These sheets form the core of an eight-pole magnet rotor, 124 mm long and pressed on a 34.06 js6 shaft seat with a keyway 6 wide and 2 deep. Angles are measured from that keyway. Magnets 31.5 degrees wide are glued on in four rings, with their inner faces at radius 36.15, leaving 0.15 for the glue; each pole sends 2.4 mWb through the core. The stator around it has 24 slots, and the rotor must not cog: its poles should be stepped evenly over one slot pitch, with one kind of sheet. Torque peaks at 43 N m, and the rotor should be light. 5,000 rotors a year.

One sheet has to give four pole positions. Its poles lie 3.75 degrees off the key on average, north ones 1.875 further on and south ones as far back. Turning over two of four packs mirrors this, so the poles stand at ±1.875 and ±5.625 degrees: four steps of a quarter of the 15 degree slot pitch.

The flux in the core is steady, so M400-50A at 0.5 mm is thin enough. Eight windows save weight. At least 5.5 mm of iron stays outside them and carries half a pole's flux at no more than 1.2 / (5.5 x 124) = 1.8 T.

Ribs 0.8 high on the 72 mm rim set each magnet's place while the glue cures. The bore is stamped 34 +0.04/-0.03, so it is 0.01 to 0.1 tight without boring. A 5.94 mm tongue keys the sheet and backs up the grip.

The model, in FreeCAD:

```python
"""Rotor lamination."""

import math
import FreeCAD as App
import Part
from FreeCAD import Vector

SLOTS = 24
CORE_D, CORE_BORE, CORE_KEY, KEY_PLAY = 72, 34, (6, 2), 0.03
CORE_T = 0.5
TONGUE_Y = CORE_BORE / 2 + 0.2 - CORE_KEY[1]
POLES = 8
MAGNET_ARC = 31.5
RIB_H, RIB_PLAY = 0.8, 0.1  # ribs on the core's rim locate the magnets
SKEW = 360 / SLOTS / 4  # the poles lie this far off the tongue; a pack that is turned over is half a slot out of step, against cogging
POLE_SHIFT = SKEW / 2  # north poles lie so far ahead and south poles behind, against the cogging at half a slot's pitch
WINDOW_R, SPOKE_W = (22.5, 30.5), 4.5


def polar(r, angle):
    return r * math.cos(math.radians(angle)), r * math.sin(math.radians(angle))


def outline(corners):
    """A polygon; each corner is rounded by its third number."""
    points = [Vector(x, y, 0) for x, y, _ in corners]
    arcs = []
    for i, (_, _, radius) in enumerate(corners):
        corner = points[i]
        back = (points[i - 1] - corner).normalize()
        ahead = (points[(i + 1) % len(points)] - corner).normalize()
        half = back.getAngle(ahead) / 2
        reach = radius / math.tan(half)
        middle = (back + ahead).normalize() * (radius / math.sin(half) - radius)
        arcs.append((corner + back * reach, corner + middle, corner + ahead * reach))
    edges = []
    for i, (start, middle, end) in enumerate(arcs):
        edges.append(Part.LineSegment(arcs[i - 1][2], start).toShape())
        edges.append(Part.Arc(start, middle, end).toShape())
    return Part.Face(Part.Wire(edges))


def rotor_window():
    """One of the windows that lighten the core, about the x axis."""
    inner, outer, half = *WINDOW_R, 180 / POLES
    side = lambda r: polar(r, half - math.degrees(math.asin(SPOKE_W / 2 / r)))
    (ax, ay), (bx, by) = side(inner), side(outer)
    return [(ax, -ay, 2), (bx, -by, 2), (bx, by, 2), (ax, ay, 2)]


def rotor_bore():
    """The bore with the tongue that keys each sheet to the shaft."""
    # turned so that the cylinder's seam falls within the tongue
    bore = Part.makeCylinder(CORE_BORE / 2, CORE_T).rotated(Vector(0, 0, 0), Vector(0, 0, 1), 90)
    tongue = outline([(x * (CORE_KEY[0] / 2 - KEY_PLAY), y, 0.4) for x, y in ((1, TONGUE_Y), (1, CORE_BORE), (-1, CORE_BORE), (-1, TONGUE_Y))])
    return bore.cut(tongue.extrude(Vector(0, 0, CORE_T)))


def pole_offset(i):
    return SKEW + (-1) ** i * POLE_SHIFT


def rotor_rim():
    """Eight seats for the magnets, with a rib between each two."""
    r, half = CORE_D / 2, MAGNET_ARC / 2 + math.degrees(RIB_PLAY / (CORE_D / 2))
    seat = [(r + RIB_H, -half, 0.25), (r, -half, 0.25), (r / math.cos(math.radians(half)), 0, r - 1), (r, half, 0.25), (r + RIB_H, half, 0.25)]
    return [(*polar(reach, 360 * i / POLES + pole_offset(i) + angle), radius) for i in range(POLES) for reach, angle, radius in seat]


rim = outline(rotor_rim()).extrude(Vector(0, 0, CORE_T))
window = outline(rotor_window()).extrude(Vector(0, 0, CORE_T))
bore = rotor_bore()

sheet = rim.cut(bore)
for i in range(POLES):
    sheet = sheet.cut(window.rotated(Vector(0, 0, 0), Vector(0, 0, 1), SKEW + 180 / POLES + 360 * i / POLES))

result = sheet
Part.show(result)
```
